We need the worm wheel about which a prosthetic thumb flexes. It stands still on its axle while the drive housing walks round it through 60°.

The worm is single-start, right-handed, module 0.5, with a 5.8 mm pitch diameter and 4.9° lead angle, 10.45 mm from the wheel's axis. Ratio 30:1. The axle is a 3.7 mm square with 0.5 mm corners, and there must be no play on it. Two plain bearings of 6 mm bore lie from 3.1 to 5.5 mm each side of the wheel's middle; the fork's cheeks begin at 5.55 mm. The housing's room is 16.5 mm across and 6.8 mm wide.

A lug in the housing, 3 mm wide, with 1.05 mm fillets at its root on the room's wall, from radius 5 outward and from 1.5 mm below the middle downward, must end the travel both ways. Measured from the square's x axis it moves from -92° to -152°, while the worm moves from 103° to 43°.

Torque is 2.0 N m either way, and 6.6 N m in a knock. Greased. 200 a year.

A knock puts 6.6 N m / 7.5 mm = 880 N on the teeth, so the wheel is 16MnCr5 with a hardened case. It is turned, milled, broached and hobbed.

Wheel and journals are one piece, and the square is 0.02 mm under the axle's size for a press fit. That leaves play only in the worm set and the bearings. The journals are 5.96 mm in diameter. At the square's corners their wall is about 0.6 mm, so square and journals are masked from the case to stay tough, and the journals are ground last.

The wheel is 6 mm wide, 0.1 mm clear of the bearings and 0.4 mm clear of the room on each side. The gap between the fork's cheeks is 11.1 mm, and a wheel of that length would have no clearance to slide in, so over its journals it is 11.05 mm long. A tooth hobbed without a throat would touch the worm only in its middle, so two small saws hollow the flanks over the sector that the worm reaches.

The gap for the lug is cut from one side up to 1.3 mm below the middle, which clears the lug's top by 0.2 mm. Its flat ends stop the thumb. No cutter leaves its two inner corners sharp, so they have radii of 1 mm, for a cutter of 2 mm at most, and these end 0.4 mm short of the lug.

CAD program (CadQuery, mm):

```python
"""Thumb wheel."""

import math
import cadquery as cq

MODULE = 0.5
TEETH = 30
WORM_PITCH_D = 5.8
WORM_TILT = 15
BACKLASH = 0.04
LEAD_ANGLE = math.degrees(math.asin(MODULE / WORM_PITCH_D))
LEAD = math.pi * MODULE / math.cos(math.radians(LEAD_ANGLE))
WHEEL_PITCH_D = TEETH * LEAD / math.pi
WHEEL_D, WHEEL_HALF, THUMB_WHEEL_HALF = WHEEL_PITCH_D + 2 * MODULE, 3.3, 3
HOB_STOCK, THROAT_SAWS, THROAT_SAW_W, THROAT_TILT, THROAT_BEYOND, THROAT_TAPER, THROAT_SINK = 0.12, (11, 6), 0.4, 5.5, 24, 0.2, 0.05
HUB_D = 6
HUB_PLAY = 0.04
HUB_MOUTH_D = 4.9
DOG_W = 3
DOG_PLAY = 0.02
DOG_HUB_R = 3.6
DOG_FLOOR = -1.3
STOP_ANGLE = -90
STOP_FACE_R = 7
STOP_RELIEF = 2
STOP_CORNER = 1  # as a 2 mm cutter leaves it
AXLE_W = 3.7
AXLE_R = 0.5
AXLE_PRESS = 0.02
AXLE_PILOT_D = 3.6
LEAD_IN = 0.3
CHEEK_IN = 5.55
JOURNAL_HALF = CHEEK_IN - 0.025  # the wheel slides in between the fork's cheeks with 0.05 to spare
THUMB_SHUT = -5
THUMB_RANGE = 60
THUMB_DRIVE_TILT = 7


def polar(radius, degrees, centre=(0, 0)):
    return (centre[0] + radius * math.cos(math.radians(degrees)), centre[1] + radius * math.sin(math.radians(degrees)))


def turned(point, degrees):
    return polar(math.hypot(*point), math.degrees(math.atan2(point[1], point[0])) + degrees)


BASE_R, WHEEL_ROOT_R = WHEEL_PITCH_D / 2 * math.cos(math.radians(20)), WHEEL_PITCH_D / 2 - 1.25 * MODULE


def half_tooth(r, stock=0):
    """Half of the angle that a wheel's involute tooth takes up at that radius."""
    involute = lambda r: math.tan(a := math.acos(min(1, BASE_R / r))) - a
    return math.degrees((LEAD / 2 + 2 * stock - BACKLASH) / WHEEL_PITCH_D + involute(WHEEL_PITCH_D / 2) - involute(r))


def wheel_teeth():
    """The outline of the worm wheel as it is hobbed, with a tooth on x."""
    step = 360 / TEETH
    at = lambda k, r, side: polar(r, k * step + side * half_tooth(r, HOB_STOCK))
    outline = cq.Workplane("XY").moveTo(*at(0, BASE_R, -1))
    for k in range(TEETH):
        outline = (
            outline.threePointArc(at(k, WHEEL_PITCH_D / 2, -1), at(k, WHEEL_D / 2, -1))
            .threePointArc(at(k, WHEEL_D / 2, 0), at(k, WHEEL_D / 2, 1))
            .threePointArc(at(k, WHEEL_PITCH_D / 2, 1), at(k, BASE_R, 1))
            .threePointArc(polar(WHEEL_ROOT_R + 0.02, (k + 0.5) * step), at(k + 1, BASE_R, -1))
        )
    return outline.close().val()


def swept_dog(start, travel):
    """All that the housing's lug passes as it turns clockwise from start."""
    half, far = DOG_W / 2 + DOG_PLAY, WHEEL_D
    corner = polar(half / math.sin(math.radians(travel / 2)), start - travel / 2 + 180)
    return [corner, turned((far, half), start), polar(far, start - travel / 2), turned((far, -half), start - travel)]


def stop_gap(start, travel):
    """The gap in a wheel's rim in which the housing's lug stands; it is wider at the teeth, to clear the lug's root."""
    floor = (0, 0, DOG_FLOOR)
    dog = cq.Workplane("XY", origin=floor).polyline(swept_dog(start, travel)).close().extrude(-WHEEL_HALF)

    beyond = math.degrees(math.asin(DOG_W / WHEEL_D)) + STOP_RELIEF
    first, middle, last = start + beyond, start - travel / 2, start - travel - beyond
    inner, centre, outer = STOP_FACE_R, STOP_FACE_R + 1, STOP_FACE_R + 2
    relief = (
        cq.Workplane("XY", origin=floor)
        .moveTo(*polar(inner, first))
        .threePointArc(polar(inner, middle), polar(inner, last))
        .threePointArc(polar(1, last - 90, polar(centre, last)), polar(outer, last))
        .threePointArc(polar(outer, middle), polar(outer, first))
        .threePointArc(polar(1, first + 90, polar(centre, first)), polar(inner, first))
        .close()
        .extrude(-WHEEL_HALF)
    )
    hub = cq.Workplane("XY", origin=floor).circle(DOG_HUB_R).extrude(-WHEEL_HALF)

    # the cutter's radii, where the flat ends meet the hub
    half = DOG_W / 2 + DOG_PLAY
    corners = [turned((math.sqrt(DOG_HUB_R**2 - half**2), side * half), start - travel * (side < 0)) for side in (1, -1)]
    a, b = [cq.selectors.NearestToPointSelector((*p, DOG_FLOOR - WHEEL_HALF / 2)) for p in corners]
    return dog.union(relief).cut(hub).edges("|Z").edges(a + b).fillet(STOP_CORNER)


def thumb_gap():
    return stop_gap(STOP_ANGLE - THUMB_SHUT - THUMB_DRIVE_TILT, THUMB_RANGE)


def throat_flanks():
    """The two flanks of the gap beside the tooth on x: each with its saw's diameter, the side on which the gap lies, and its points at the root, the base circle, the pitch circle and beyond the tips."""
    flank = [(WHEEL_ROOT_R - THROAT_SINK, half_tooth(BASE_R) + THROAT_TAPER), *((r, half_tooth(r)) for r in (BASE_R, WHEEL_PITCH_D / 2, WHEEL_D / 2 + 0.1))]
    return [(d, side, [polar(r, tooth + side * angle) for r, angle in flank]) for d, tooth, side in zip(THROAT_SAWS, (360 / TEETH, 0), (-1, 1))]


def straddled_teeth(start, travel):
    """The angles of every second tooth of those that the worm reaches on its travel round the wheel."""
    first, step = 90 + WORM_TILT + start, 360 / TEETH
    return [k * step for k in range(TEETH) if first - THROAT_BEYOND < k * step - step / 2 < first + travel + THROAT_BEYOND][::2]


THUMB_THROATS = straddled_teeth(-THUMB_SHUT - THUMB_DRIVE_TILT - THUMB_RANGE, THUMB_RANGE)


def saw_cuts():
    """What the rims of the two saws sweep as their corners follow the four flanks."""
    cuts = []
    for d, side, (root, base, pitch, tip) in throat_flanks():
        path = (
            cq.Workplane("XZ")
            .moveTo(*polar(d / 2, 120, (d / 2, 0)))
            .threePointArc((0, 0), polar(d / 2, 240, (d / 2, 0)))
        )
        cut = (
            cq.Workplane("XY")
            .moveTo(*base)
            .threePointArc(pitch, tip)
            .lineTo(tip[0], root[1] + side * THROAT_SAW_W)
            .lineTo(root[0], root[1] + side * THROAT_SAW_W)
            .lineTo(*root)
            .close()
            .sweep(path, normal=(0, 0, 1))
        )
        cuts += [cut, cut.rotate((0, 0, 0), (1, 0, 0), 180)]
    return cuts


def toothed_rim(half, throats):
    twist = math.degrees(half * math.tan(math.radians(LEAD_ANGLE)) / (WHEEL_PITCH_D / 2))
    teeth = wheel_teeth()
    ends = [teeth.moved(cq.Location((0, 0, side * half), (0, 0, 1), side * twist)) for side in (-1, 1)]
    rim = cq.Workplane(obj=cq.Solid.makeLoft(ends, True))
    cuts = [cut.rotate((0, 0, 0), (1, 0, 0), -THROAT_TILT) for cut in saw_cuts()]
    for angle in throats:
        for cut in cuts:
            rim = rim.cut(cut.rotate((0, 0, 0), (0, 0, 1), angle), clean=False)
    return rim


def journals():
    """The journals as they are turned, with a lead-in for the axle at each end."""
    d = HUB_D - HUB_PLAY
    end = [(AXLE_PILOT_D, JOURNAL_HALF - (HUB_MOUTH_D - AXLE_PILOT_D) / 2), (HUB_MOUTH_D, JOURNAL_HALF), (d - 2 * LEAD_IN, JOURNAL_HALF), (d, JOURNAL_HALF - LEAD_IN)]
    section = [*end, *[(d, -z) for d, z in end[::-1]]]
    return cq.Workplane("XZ").polyline([(d / 2, z) for d, z in section]).close().revolve(360, (0, 0, 0), (0, 1, 0))


def make_thumb_wheel():  # one piece with its journals, and pressed on its axle, so that the thumb has only the play of the worm set and the bearings
    return (
        toothed_rim(THUMB_WHEEL_HALF, THUMB_THROATS)
        .cut(thumb_gap())
        .union(journals())
        .cut(axle(-AXLE_PRESS))
    )


def axle(play=0):
    return cq.Workplane("XY").box(AXLE_W + play, AXLE_W + play, 2 * CHEEK_IN).edges("|Z").fillet(AXLE_R + play / 2)


result = make_thumb_wheel()
```
